Each jack's overload valve is set at the factory by compressing a spring against a gauge, and then left alone. You design the screw that does this.

Depths are from the widest point of the iron base's side; at the bore, the casting's draft puts the face itself 0.4 mm deeper. The bore is 11 mm in diameter down to 6 mm, with a tapered mouth of 12.6 mm for the first 1.4 mm, then tapped M10 x 1 down to 18.7 mm. The spring, 8.5 mm outside, ends at 17.1 mm when it presses with the required 143 N; its rate is 77 N/mm. A frame plate passes 2 mm outside the datum.

Oil around the spring is at reservoir pressure only, but must not seep out. We stock an O-ring 8 x 1.5 mm for this. The screw is turned from outside before the plate goes on. 20,000 a year.

There is little load: 143 N from the spring and no pressure to speak of. So it can be free-cutting steel 11SMnPb30, turned from bar, parted off and zinc plated.

The screw is 17 mm long, which puts its outer end 0.1 mm inside the datum at the nominal setting. It stands about 0.3 mm proud of the drafted face and 2 mm clear of the plate. A head would have to fit in those 2 mm, so there is only a screwdriver slot, 1.5 mm wide and 1 mm deep.

The first 10 mm are thread, and the flat end carries the spring. One turn is 1 mm, or 77 N, so 10° changes the force by about 2 N, fine enough to set against a gauge. Thread locker then keeps the setting. After a 2 mm relief comes a land of 10.9 mm for the 11 mm bore. Its groove is 8.6 mm in diameter and 2 mm wide. That leaves the O-ring 1.2 mm of height, a squeeze of 20%.

The model, in CadQuery:

```python
"""Relief screw. Its inner end, which carries the spring, lies on z = 0, at the brief's depth of 17.1 mm; z points outward."""

import cadquery as cq

SCREW_D, SCREW_LAND, SCREW_THREAD, SCREW_GROOVE = 10, 11, 10, (8.6, 2)  # M10 x 1, with an O-ring 8 x 1.5
RELIEF_SEAL = 13.5
RELIEF_L = 17


def valve_screw(start, seal):
    """The M10 x 1 thread, relief and sealing land."""
    thread_end = start + SCREW_THREAD
    return (
        cq.Workplane("XY", origin=(0, 0, start))
        .circle(SCREW_D / 2)
        .extrude(SCREW_THREAD)
        .faces(">Z")
        .workplane()
        .circle(SCREW_GROOVE[0] / 2)
        .extrude(2)
        .faces(">Z")
        .workplane()
        .circle((SCREW_LAND - 0.1) / 2)
        .extrude(seal - thread_end - 2)
        .faces(">Z")
        .workplane()
        .circle(SCREW_GROOVE[0] / 2)
        .extrude(SCREW_GROOVE[1])
        .faces(">Z")
        .workplane()
        .circle((SCREW_LAND - 0.1) / 2)
        .extrude(1.5)
    )


screw = valve_screw(0, RELIEF_SEAL).cut(
    cq.Workplane("XY", origin=(0, 0, RELIEF_L)).box(20, 1.5, 2)  # screwdriver slot
)

result = screw
```
